Design the cap that clamps a pair of bearings into their housing on a small lead screw stage. The outer ring is 17 mm across and its face lies 1.2 mm below the housing's face; only the ring beyond 14.5 mm diameter may be touched. Taking that ring face as zero, a lock nut 13 mm across, whose M3 set screw stands out to 6.8 mm from the shaft's axis, turns with the shaft from 1 to 6 mm out, the 6 mm shaft runs on through, and a coupling begins at 15.7 mm.

The housing has four M3 threads on an 18 mm square about the shaft. On one side a moving table passes 12.8 mm from the shaft's axis. Thrust reaches 630 N when the motor stalls, and the bearings' grease should stay in. The stage works in clean, dry rooms, and 300 caps are needed each year.

The clamping force must go into the outer ring and nowhere else. A spigot 16.9 mm in diameter and 3.5 mm long enters the housing by 1.2 mm and meets the ring, so the square plate stays 2.3 mm clear of the housing. The four screws therefore always pull on the bearings: at 0.3 N m each gives about 300/(0.2 × 3) = 500 N, or 2 kN together against 630 N of thrust.

A recess 14.5 mm wide and 6.5 deep gives the lock nut 0.75 mm all round, 0.29 mm over the rim of its set screw and 0.5 mm at its end. The 1.5 mm wall left beyond it closes to a 7 mm hole round the shaft, which holds the grease without rubbing.

The plate is 24 mm square, so it passes the moving table with 0.8 mm to spare. I mill the cap from 6061-T6 bar, with spigot, end face and recess in one clamping so that the ring is pressed squarely.

The part in CadQuery (millimetres):

```python
"""Bearing cap."""

import cadquery as cq

M3_CLEARANCE = 3.4
LEAD_IN = 0.3  # chamfer at the spigot's end
EDGE = 0.2  # break of an outside edge
BEARING_D = 17
OUTER_RING_LAND_D = 14.5
CAP_W, CAP_T, CAP_R, SPIGOT_L, SPIGOT_D = 24, 4.5, 2, 3.5, BEARING_D - 0.1
CAP_RECESS, CAP_HOLE_D = 6.5, 7
CAP_SCREW_PITCH = 18


spigot = (
    cq.Workplane("XY")
    .circle(SPIGOT_D / 2)
    .extrude(SPIGOT_L)
    .faces("<Z")
    .edges()
    .chamfer(LEAD_IN)
)
plate = (
    cq.Workplane("XY", origin=(0, 0, SPIGOT_L))
    .rect(CAP_W, CAP_W)
    .extrude(CAP_T)
    .edges("|Z")
    .fillet(CAP_R)
    .faces(">Z")
    .edges()
    .chamfer(EDGE)
)
cap = (
    spigot.union(plate)
    .faces("<Z")
    .workplane(origin=(0, 0, 0))
    .cboreHole(CAP_HOLE_D, OUTER_RING_LAND_D, CAP_RECESS)
    .faces(">Z")
    .workplane(origin=(0, 0, 0))
    .rarray(CAP_SCREW_PITCH, CAP_SCREW_PITCH, 2, 2)
    .hole(M3_CLEARANCE)
)

result = cap
```
